This block holds the tilting shaft of a sun tracker and the worm unit that drives it. Use the shaft's axis, with z outward from the worm wheel's middle. Two 6005 bearings (25 x 47 x 12 mm) begin at z 24 and 57; a 46.95 mm hub follows from z 69, with M3 screws on a 55 mm circle at 45 degrees. A wall has its inner face at z 60, is 15 thick and has a 64 mm hole, M5 screws at (±32, ±29) and a dowel at (0, -39). The worm unit seats on a plane at y -45, with M5 screws at x ±22, z 30 and 50, and dowels at x ±22, z 40. Two 6 mm stop pins face the wheel at (±32.9, 19) and take 420 N. The wheel's hub ends at z 19. The sensor hangs at z 153: 34 N, plus 45 N of wind; the worm's teeth add 320 N. Thirty a year.

Worm and wheel mesh well only if the worm's seat is true to the bearings, so one block carries both. It is milled from 6061 plate, 80 x 83 mm and 39 thick, with a spigot of 63.95 mm standing 15 mm into the wall.

Bore and spigot are cut in one set-up and share an axis. The 47 mm bore runs straight from z 24 to the outer end, so both bearings, their spacer and the hub enter from one side. A 3 mm lip with a 42 mm hole stops the first bearing's outer ring. The spigot keeps 8.5 mm of wall, enough for the M3 threads.

The sensor's weight and wind, 56 N together, load the outer bearing with about 210 N. The worm's 320 N acts at the wheel, 30 mm beyond the inner bearing, and puts 320 × 63 / 33 = 610 N on that one. Each also loads the other bearing: the worm adds 320 × 30 / 33 = 290 N to the outer one, the sensor 56 × 90 / 33 = 153 N to the inner one. Between the stops they carry at worst about 500 and 760 N. On a stop the wheel's pin, loaded with 420 N at z 9, adds up to 420 × 21 / 33 = 270 N to the outer one and 420 × 54 / 33 = 690 N to the inner one. That makes at most about 770 and 1450 N, which is still little for this section. Between bore and worm seat 21.5 mm of metal remains for M5 threads and dowels. The stop pins are pressed 10 mm deep.

CAD program (FreeCAD, mm):

```python
"""Zenith block."""

import math
import FreeCAD as App
import Part
from FreeCAD import Vector

PITCH = {2: 0.4, 2.5: 0.45, 3: 0.5, 4: 0.7, 5: 0.8, 6: 1, 8: 1, 10: 1, 12: 1, 16: 1, 20: 1, 24: 1, 25: 1.5, 26: 1}
SHEET = 2
DOWEL, PRESS = 4, 0.02  # pins are m6; the dowels' holes are H7, the stop pins' are reamed under size
PIN_R = 38
PAD_Y = -45
PAD_SCREWS = [(x, z) for x in (-22, 22) for z in (30, 50)]
PAD_DOWELS = [(-22, 40), (22, 40)]
STOP_PIN, HARD_STOP = 6, 120  # degrees from mid-travel; a 4 mm pin in the wheel meets the stop pins at 112.5, 2.5 past the travel
SIDE = 77
WALL_T = 15
ZE_BEARING = (25, 47, 12)
ZE_SEATS = (24, 57)
BLOCK_X, BLOCK_Y, BLOCK_Z, BLOCK_FACE = 40, 38, 21, SIDE - SHEET - WALL_T
BLOCK_SCREWS, BLOCK_DOWEL = [(x, y) for x in (-32, 32) for y in (-29, 29)], [(0, -39)]
HUB_OD = 64
HUB_SEAT = SIDE - SHEET
HUB_SCREW_R = 27.5


def polar(r, angle):
    return r * math.cos(math.radians(angle)), r * math.sin(math.radians(angle))


def ring_of(r, count, start=0):
    return [polar(r, start + 360 * k / count) for k in range(count)]


def on(side, level, points):
    """Places on the face that looks toward side ("+X" ... "-Z"); points give the two other coordinates in their order."""
    k, sign = "XYZ".index(side[1]), int(side[0] + "1")
    normal = Vector(*[sign * (i == k) for i in range(3)])
    return [(Vector(*p[:k], level, *p[k:]), normal) for p in points]


def drill(shape, places, d, depth):
    for point, normal in places:
        shape = shape.cut(Part.makeCylinder(d / 2, depth, point, normal * -1))
    return shape


def tap(shape, places, m, depth):
    """A blind thread, drilled three pitches deeper."""
    shape = drill(shape, places, m, depth)
    return drill(shape, places, m - PITCH[m], depth + 3 * PITCH[m])


def rod(d, z0, z1):
    return Part.makeCylinder(d / 2, z1 - z0, Vector(0, 0, z0))


HARD_PINS, HUB_SCREWS = [polar(PIN_R, s * HARD_STOP - 90) for s in (-1, 1)], ring_of(HUB_SCREW_R, 4, 45)

bore = ZE_BEARING[1]
block = Part.makeBox(2 * BLOCK_X, BLOCK_Y - PAD_Y, BLOCK_FACE - BLOCK_Z, Vector(-BLOCK_X, PAD_Y, BLOCK_Z))
for y, r in ((PAD_Y, 2), (BLOCK_Y, 6)):
    corners = [e for e in block.Edges if e.BoundBox.ZLength > 1 and abs(e.CenterOfMass.y - y) < 0.01]
    block = block.makeFillet(r, corners)
block = block.fuse(rod(HUB_OD - 0.05, BLOCK_FACE, HUB_SEAT)).removeSplitter()

block = block.cut(rod(bore - 5, BLOCK_Z, HUB_SEAT))
block = block.cut(rod(bore, ZE_SEATS[0], HUB_SEAT))
block = block.cut(Part.makeCone(bore / 2, (bore + 1) / 2, 0.5, Vector(0, 0, HUB_SEAT - 0.5)))

block = tap(block, on("+Z", BLOCK_FACE, BLOCK_SCREWS), 5, 10)
block = drill(block, on("+Z", BLOCK_FACE, BLOCK_DOWEL) + on("-Y", PAD_Y, PAD_DOWELS), DOWEL, 7)
block = drill(block, on("-Z", BLOCK_Z, HARD_PINS), STOP_PIN - PRESS, 10)
block = tap(block, on("+Z", HUB_SEAT, HUB_SCREWS), 3, 8)
block = tap(block, on("-Y", PAD_Y, PAD_SCREWS), 5, 10.5)

result = block
Part.show(result)
```
